A rope that pulls a crane's trolley turns round a sheave, and a spring behind the sheave takes up slack. The spring pushes against this part, which hangs under the crane's end carriage.

- Datum: the axis of the spring and of the M20 rod through it, lying level.
- The carriage's underside is 206 mm above the axis.
- Two upright ribs, their inner faces 110 mm apart and centred on the axis, run from the carriage to 40 mm below the axis.
- On the sheave's side, two upright plates 8 mm thick and 90 mm high join on, centred 40 mm each side of the axis.
- The spring is 80 mm across and pushes with up to 7.7 kN. The side plates pull the same way with up to 26.3 kN together.
- Everything here is welded steel. Four a year.

Carriage, ribs and side plates can all meet one flat plate. It is laser-cut from 20 mm S355, 110 mm wide to fit between the ribs, and reaches from the carriage's underside to 55 mm below the axis. That leaves metal all round the spring's seat. The 21 mm hole lets the M20 rod slide.

The ribs hold the plate at both edges, so it bends only across 110 mm. The spring gives 7.7 kN × 110/4 = 212 N m. The side plates pull 15 mm from the edges and add 13.15 kN × 15 mm = 197 N m. A strip 110 mm high, less the hole, has a section modulus of 5,930 mm³, so the stress is 69 MPa.

The two lower corners are rounded to 10 mm, as they hang free under the carriage.

The model, in build123d:

```python
"""Bridge abutment. The origin lies on the spring's axis, in the middle of the plate's thickness; y points down, so the carriage is at -y."""

from build123d import *

BACK_T = 20
ABUTMENT_W = 110
GIRDER_H = 300
DECK_INSET = 6
TROLLEY_DRUM = (2660, -180, -500)
METRIC = {3: (0.5, 5.5, 2, 2.4, 1.8, 3.4), 4: (0.7, 7, 2.8, 3.2, 2.2, 4.5), 5: (0.8, 8, 3.5, 4.7, 2.7, 5.5), 6: (1, 10, 4, 5.2, 3.2, 6.6),
          8: (1.25, 13, 5.3, 6.8, 4, 9), 10: (1.5, 16, 6.4, 8.4, 5, 11), 12: (1.75, 18, 7.5, 10.8, 6, 13.5), 14: (1.5, 21, 8.8, 12.8, 7, 15.5),
          16: (2, 24, 10, 14.8, 8, 17.5), 18: (1, 27, 11.5, 15.8, 9, 20), 20: (2.5, 30, 12.5, 18, 10, 22), 24: (2, 36, 15, 21.5, 12, 26), 30: (1.5, 46, 18.7, 25.6, 15, 33)}
PITCH, FLATS, HEAD, NUT, THIN_NUT, CLEAR = ({d: row[i] for d, row in METRIC.items()} for i in range(6))


def patch(x0, x1, y0, y1, r=0, mode=Mode.ADD):
    with Locations(((x0 + x1) / 2, (y0 + y1) / 2)):
        if r:
            RectangleRounded(abs(x1 - x0), abs(y1 - y0), r, mode=mode)
        else:
            Rectangle(abs(x1 - x0), abs(y1 - y0), mode=mode)


def discs(d, points=((0, 0),), mode=Mode.ADD):
    with Locations(*points):
        Circle(d / 2, mode=mode)


def holes(d, points=((0, 0),)):
    discs(d, points, Mode.SUBTRACT)


def round_off(sketch, r, points):
    fillet([sketch.vertices().sort_by_distance((*p, 0))[0] for p in points], r)


def plate(t):
    """Extrudes the sketch to a plate about its middle plane."""
    extrude(amount=t / 2, both=True)


reach = DECK_INSET - GIRDER_H - TROLLEY_DRUM[2]

half = ABUTMENT_W / 2
with BuildPart() as p:
    with BuildSketch() as s:
        patch(-half, half, -reach, half)
        round_off(s, 10, [(-half, half), (half, half)])
        holes(CLEAR[20] - 1)
    plate(BACK_T)

result = p.part
```
